This link stands on the pan drive of a camera mast and carries the tilt drive beside it. Datum: the pan axis is z, and z = 0 is the face of the pan bearing's inner ring, on which the link sits.

- Pan output: a 12 mm pilot 3 mm high, six M4 screws from below and six 3 mm dowels between them, all on a 19 mm circle. The dowels stand 7.7 mm out and carry the torque. Their holes are reamed in line with those of the drive's hub, and the two parts stay a pair.
- A seal runs on a 28 mm diameter up to z = 3.5. The fixed neck around it is 48 mm wide and equally high.
- Tilt drive: axis along x at z = 52.5, seated against a face at x = −40 from outside. It has a 48 mm spigot and twelve M3 screws on a 54 mm circle, which reach 5.5 mm past the face.
- The tilting head's hub, 48 mm across, turns on the inner side.
- Each drive peaks at 70 N m.
- Dusty air; two a year.

One drive lies flat and the other stands upright, so the link is an L, milled from one piece of 6061-T6 to keep the two axes square.

The foot starts as a 28 mm boss, 4.5 mm high, on which the seal runs. Above it a 6 mm floor, 48 mm wide, clears the fixed neck by 1 mm. Boss and floor together give 10.5 mm of depth: enough for the M4 threads, and for dowel holes 8.5 mm deep that stay closed at the top. At peak each dowel carries 70 / (6 × 0.0095) = 1.2 kN, or 53 MPa on its hole.

The upright is also 6 mm thick, which suits the M3 screws' reach, and ends in a 68 mm disc around the spigot's bore. In its 48 mm wide web, tilt torque gives 70,000 / 2,304 mm³ = 30 MPa. Pan torque twists the web and is the worse case: 70,000 / (0.31 × 48 × 6²) = 131 MPa, where 6061-T6 yields in shear at about 160. A 17 mm radius stiffens the inside corner and stays below the head's hub.

CAD program (FreeCAD, mm):

```python
"""Tilt link. Here z counts from the ground: the brief's z = 0 lies at z = 1357.5."""

import math
import FreeCAD as App
import Part
from FreeCAD import Vector

CENTRE = [(0, 0)]


def polar(r, angle):
    return r * math.cos(math.radians(angle)), r * math.sin(math.radians(angle))


def circle(d, count, start=0):
    return [polar(d / 2, start + 360 * k / count) for k in range(count)]


SLIP = 0.04
PAN_Z = 1351
TILT_Z = 1410
TILT_X = -40
LUG_T = 6
DRIVE_D = 68
NECK_D = 48
SPLINE_BOLTS = circle(54, 12, 15)
OUTPUT_BOLTS = circle(19, 6)
OUTPUT_DOWELS = circle(19, 6, 30)
OUTPUT_DOWEL_D = 3
OUTPUT_PILOT = 12
OUTPUT_Z = 6.5
DRIVE_SEAL = (28, 35, 3)
OUTPUT_DOWEL_HOLE = OUTPUT_DOWEL_D + SLIP / 2
CORNER_R = 17


def bore(d, start, end, at=CENTRE, axis="Z"):
    """Cylinders from start up to end along the axis."""
    if axis == "X":
        return [Part.makeCylinder(d / 2, end - start, Vector(start, y, z), Vector(1, 0, 0)) for y, z in at]
    return [Part.makeCylinder(d / 2, end - start, Vector(x, y, start)) for x, y in at]


def blind(d, start, end, at=CENTRE, point=118):
    """Drilled holes that end in the drill's point."""
    tip = d / 2 / math.tan(math.radians(point / 2))
    return bore(d, start, end, at) + [Part.makeCone(d / 2, 0, tip, Vector(x, y, end)) for x, y in at]


def seat(d, start, end, at=CENTRE):
    """A fitted bore along x with its lead-in."""
    r = (d + 1) / 2
    return bore(d, start, end, at, "X") + [
        Part.makeCone(r, r - 0.6, 0.6, Vector(start, y, z), Vector(1, 0, 0)) for y, z in at
    ]


def output_holes(face):
    """Pilot and dowel holes of a link that a drive carries."""
    return bore(OUTPUT_PILOT, face, face + 3.5) + blind(OUTPUT_DOWEL_HOLE, face, face + 8.5, OUTPUT_DOWELS, point=140)


def lying(points, z):
    """A drive's bolt circle as (y, z), when the drive lies along x and the circle's own x axis points down."""
    return [(b, z - a) for a, b in points]


low, high, axis = PAN_Z + 11, PAN_Z + 17, [(0, TILT_Z)]
inner = TILT_X + LUG_T

# Foot and lug as one bracket, with the inside corner rounded
side = -NECK_D / 2
dx, dz = polar(CORNER_R, 225)
foot_end = Vector(inner + CORNER_R, side, high)
lug_start = Vector(inner, side, high + CORNER_R)
corner_mid = Vector(inner + CORNER_R + dx, side, high + CORNER_R + dz)
profile = Part.Wire([
    *Part.makePolygon([
        lug_start,
        Vector(inner, side, TILT_Z),
        Vector(TILT_X, side, TILT_Z),
        Vector(TILT_X, side, low),
        Vector(0, side, low),
        Vector(0, side, high),
        foot_end,
    ]).Edges,
    Part.Arc(foot_end, corner_mid, lug_start).toShape(),
])
bracket = Part.Face(profile).extrude(Vector(0, NECK_D, 0))

# Round end of the foot, output boss and drive flange
neck = Part.makeCylinder(NECK_D / 2, high - low, Vector(0, 0, low), Vector(0, 0, 1), 180)
neck = neck.rotated(Vector(0, 0, 0), Vector(0, 0, 1), -90)
output = Part.makeCylinder(DRIVE_SEAL[0] / 2, low - PAN_Z - OUTPUT_Z, Vector(0, 0, PAN_Z + OUTPUT_Z))
flange = Part.makeCylinder(DRIVE_D / 2, LUG_T, Vector(inner, 0, TILT_Z), Vector(-1, 0, 0))
link = bracket.fuse([neck, output, flange]).removeSplitter()

link = link.cut(seat(NECK_D, TILT_X, inner, axis))
link = link.cut(bore(3, TILT_X, inner + 1, lying(SPLINE_BOLTS, TILT_Z), "X"))
link = link.cut(bore(4, PAN_Z + OUTPUT_Z, high, OUTPUT_BOLTS))
link = link.cut(output_holes(PAN_Z + OUTPUT_Z))

result = link.removeSplitter()
Part.show(result)
```
